Design the piece that joins a mower's wheel to its drive shaft and shields the shaft seal. It must come off with hand tools. Distances count outward from the end face of the shaft's collar, 13.6 mm across.

- Shaft: hexagon 9.97 mm across flats, corners turned to 11.3 mm, 9 mm long, with an M6 thread in its end.
- Wheel: seats at 3.5 mm; 22 mm hexagonal bore; washer and M16 × 1.5 thin nut at 20 N m, which pass over the M6 screw's 12 mm washer.
- Housing, fixed: a sleeve 52.4 mm across ends at -4 mm. A channel around it is 60 mm across, open from -6 mm, with ribs up to -9.5 mm. Screw heads on the sleeve's end reach -1 mm, out to 23.1 mm radius.

Loads: 10 N m, 300 N radial at 7.75 mm, 110 N axial. Rain, grass and hosing. Yearly need 30,000.

A wheel seat, a hexagon and a thin skirt in one piece suit die casting, in A380. The hexagonal bore for the shaft is broached, 10 mm across flats, so the hub slides on by hand with 0.03 mm of play. One M6 screw at 7 N m clamps it on the collar with about 6 kN. At 10 N m the flats see less than 100 MPa.

The wheel sits on a flat face about 45 mm across. Its hexagon is 22 mm at the root and 8.5 mm long, drafted by 1°. The root has a 0.8 mm radius, on which a sharp-edged bore would stop about 0.7 mm short of the face, so the wheel's designer is asked for a 1 mm chamfer at 45° on that side of the bore. The radius reaches only 0.8 mm out and 0.8 mm up, so the chamfer clears it and the wheel comes down on the face. The M16 thread is cut behind a 14 mm relief. There the nut's 6 kN or so makes under 60 MPa.

For the seal, a skirt of 57.2 mm diameter and 1.6 mm wall dips into the housing's channel to -8 mm. It overlaps the sleeve by 4 mm with about 0.7 mm of gap, and stays 1.5 mm off the ribs, so spray has to turn before it reaches the seal. The inside face clears the screw heads by 2 mm.

The model, in CadQuery:

```python
"""Wheel hub. It is pushed on by hand and held by one screw, so that it comes off again for the housing's screws and the seal.

z points outward, and the end face of the shaft's collar lies at z = -1. HUB_Y and TRACK_END_Y are the places of z = 0 and of that face along the whole drive.
"""

import math
import cadquery as cq

DRAFT = 1
HEX_AF = 10
HEX_PILOT = 9.8
TRACK_END_Y = 146
LEAD_IN = 0.3
HUB_Y, HUB_DISC_T, HUB_BOSS_D = 147, 2.5, 18
HUB_SEAT_L = 9
HUB_END_GAP = 0.5
CHIP_ROOM = 1
HUB_HEX_AF, HUB_HEX_END, HUB_L = 22, 11, 22
SKIRT_D, SKIRT_T, SKIRT_L, SKIRT_KNEE, HUB_FACE_D = 57.2, 1.6, 9, 3.2, 47
WHEEL_THREAD = 16
THREAD_RELIEF_D = 14
THREAD_RELIEF_W = 2.5
HUB_CLEAR = 6.6


def slope(angle):
    return math.tan(math.radians(angle))


def half_section(*corners):
    """Half of a round piece's section, through corners (radius, z)."""
    return cq.Sketch().polygon([*corners, corners[0]])


def turned(section):
    """The round piece with this half section."""
    return cq.Workplane("XZ").placeSketch(section).revolve(360, (0, 0, 0), (0, 1, 0))


def hexagon(across):
    radius = across / 2 / math.cos(math.radians(30))
    corners = [(radius * math.cos(math.radians(a)), radius * math.sin(math.radians(a))) for a in range(30, 390, 60)]
    return cq.Sketch().polygon([*corners, corners[0]])


def hub_body():
    """The outside of the wheel hub: a skirt that dips into the housing, the wheel's seat and its hexagon."""
    rim = SKIRT_D / 2
    cup = half_section((0, -SKIRT_L), (rim, -SKIRT_L), (rim - (SKIRT_L - SKIRT_KNEE) * slope(2 * DRAFT), -SKIRT_KNEE), (HUB_FACE_D / 2, HUB_DISC_T), (0, HUB_DISC_T))
    cup = cup.vertices("not (<X or <Y)").fillet(SKIRT_T)
    drive = (
        cq.Workplane("XY", origin=(0, 0, HUB_DISC_T))
        .placeSketch(hexagon(HUB_HEX_AF).vertices().fillet(SKIRT_T))
        .extrude(HUB_HEX_END - HUB_DISC_T, taper=DRAFT)
    )
    reach = HUB_HEX_AF / 2 + 4
    foot = cq.selectors.BoxSelector((-reach, -reach, HUB_DISC_T - 0.5), (reach, reach, HUB_DISC_T + 0.5), boundingbox=True)
    return turned(cup).union(drive).edges(foot).fillet(SKIRT_T / 2)  # the wheel's bore needs a 1 mm chamfer to pass it


HUB_SEAT_Z = TRACK_END_Y - HUB_Y
HUB_FLOOR_Z = HUB_SEAT_Z + HUB_SEAT_L + HUB_END_GAP + CHIP_ROOM

pilot, mouth, thread, relief = HEX_PILOT / 2, HEX_AF / 2 + LEAD_IN, WHEEL_THREAD / 2, THREAD_RELIEF_D / 2
inside, run_out = SKIRT_D / 2 - SKIRT_T, HUB_HEX_END + THREAD_RELIEF_W

room = half_section((0, -SKIRT_L), (inside, -SKIRT_L), (inside - (SKIRT_L - SKIRT_KNEE) * slope(2 * DRAFT), -SKIRT_KNEE - SKIRT_T / 2), (HUB_FACE_D / 2 - LEAD_IN, 0), (0, 0))
room = room.vertices("not (<X or <Y)").fillet(SKIRT_T)
stud = half_section((0, HUB_HEX_END), (relief, HUB_HEX_END), (relief, run_out), (thread, run_out), (thread, HUB_L - 1), (thread - 1, HUB_L), (0, HUB_L))
boss = half_section((0, HUB_SEAT_Z), (HUB_BOSS_D / 2, HUB_SEAT_Z), (HUB_BOSS_D / 2 - HUB_SEAT_Z, 0), (0, 0))
bore = half_section((0, HUB_SEAT_Z), (mouth, HUB_SEAT_Z), (pilot, HUB_SEAT_Z + mouth - pilot), (pilot, HUB_FLOOR_Z),
                    (HUB_CLEAR / 2 + (HUB_L - HUB_FLOOR_Z) * slope(2 * DRAFT), HUB_FLOOR_Z), (HUB_CLEAR / 2, HUB_L), (0, HUB_L))
socket = cq.Workplane("XY", origin=(0, 0, HUB_SEAT_Z)).placeSketch(hexagon(HEX_AF)).extrude(HUB_SEAT_L + HUB_END_GAP)

result = (
    hub_body()
    .cut(turned(room))
    .union(turned(stud))
    .union(turned(boss))
    .cut(turned(bore))
    .cut(socket)
)
```
